Each large joint of a collaborative robot is opened at one end to reach its electronics. This lid closes it. The housing's rim is zero.

- Housing: 116 mm across. Its bore is 113.7 mm down to 3 mm, then 111.9 mm down to 3.8 mm.
- There, four bosses with M3 threads, 7 mm deep, stand on a 105 mm circle at 45°. Between them the space below is free.
- A 5 mm wide notch in the rim, 0.6 mm deep, takes a blade.
- IP54 after repeated opening with hand tools.
- People lean on it and brush past it: no sharp edge, and little standing out.
- White, to match the painted arm.
- 9,000 a year.

PC-ABS is tough and can be moulded in its final colour, so the lid needs no paint. It rises only 2.5 mm above the rim, with a shallow bevel down to 1.2 mm at its edge.

A ring-shaped spigot, 111.4 mm across, reaches 3.8 mm into the housing. In the wider bore it leaves 1.15 mm for an O-ring of 1.5 mm cord, a 23% squeeze. This seal works on the radius, so it doesn't depend on how hard the screws are tightened.

Under each screw a boss goes down to the housing's own boss, so the screw clamps solid plastic and doesn't bend the lid. M3 × 10 button screws sit in recesses and get 5.8 mm of thread. Their holes lie inside the lid's O-ring, where water could pass, so the screws are self-sealing ones with a captive O-ring under the head.

The skin is 2.2 mm thick, and spigot, bosses and holes all taper for a straight pull from the mould.

The model, in OpenSCAD:

```openscad
// Large cap. A flat lid with a shallow bevel; underneath a land and a spigot for the O-ring, and a boss round each screw's seat.

$fn = 96;
round_fn = 360;  // of the large radii
eps = 0.01;

// housing and cap
r = 58;
cap_screw = 3;
cap_screw_r = 52.5;
cap_bevel = 10;
cap_sink = 6;
cap_spigot = 55.7;

CAP_T = 2.5;
CAP_EDGE = 1.2;
CAP_SPIGOT = 3.8;
CAP_LAND = 1;
CAP_PLAY = 0.25;
CAP_CORD_ROOM = 1.15;

function toward(p, q, c) =
    let (a = [p[0], p[1]], b = [q[0], q[1]]) a + (b - a) * c / norm(b - a);

// Corners [r, z] as they are; [r, z, c] is chamfered by c.
function broken(corners) =
    let (n = len(corners)) [
        for (i = [0 : n - 1])
            let (p = corners[i])
            each len(p) == 2 ? [p] : [
                toward(p, corners[(i + n - 1) % n], p[2]),
                toward(p, corners[(i + 1) % n], p[2])
            ]
    ];

module cap_holes(z = 0) {
    for (i = [0 : 3])
        rotate([0, 0, 45 + 90 * i])
            translate([cap_screw_r, 0, z])
                children();
}

CAP_SEAT = 0.4;  // of the screw heads, above the housing's rim

spigot = cap_spigot;
land = cap_spigot + CAP_CORD_ROOM - CAP_PLAY;
under = 0.3;

module bosses() {
    intersection() {
        cap_holes(-CAP_SPIGOT)
            cylinder(h = CAP_SPIGOT + under + eps, r1 = cap_sink / 2 + 0.5, r2 = cap_sink / 2 + 1.5);
        cylinder(h = 3 * CAP_SPIGOT, r1 = spigot - 0.6, r2 = spigot - 0.4, center = true, $fn = round_fn);
    }
}

module lid() {
    rotate_extrude($fn = round_fn)
        polygon(broken([
            [0, CAP_T],
            [r - cap_bevel, CAP_T],
            [r - 0.05, CAP_EDGE, 0.3],
            [r, 0],
            [land, 0],
            [land - 0.02, -CAP_LAND],
            [spigot + 0.02, -CAP_LAND],
            [spigot - 0.03, -CAP_SPIGOT, 0.3],
            [spigot - 1.5, -CAP_SPIGOT],
            [spigot - 1.6, under],
            [0, under]
        ]));
}

difference() {
    union() {
        bosses();
        lid();
    }
    cap_holes(CAP_SEAT)
        cylinder(h = CAP_T, r1 = cap_sink / 2, r2 = cap_sink / 2 + 0.1);
    cap_holes(-CAP_SPIGOT - eps)
        cylinder(h = CAP_SEAT + CAP_SPIGOT + 2 * eps, r1 = cap_screw / 2 + 0.16, r2 = cap_screw / 2 + 0.1);
}
```
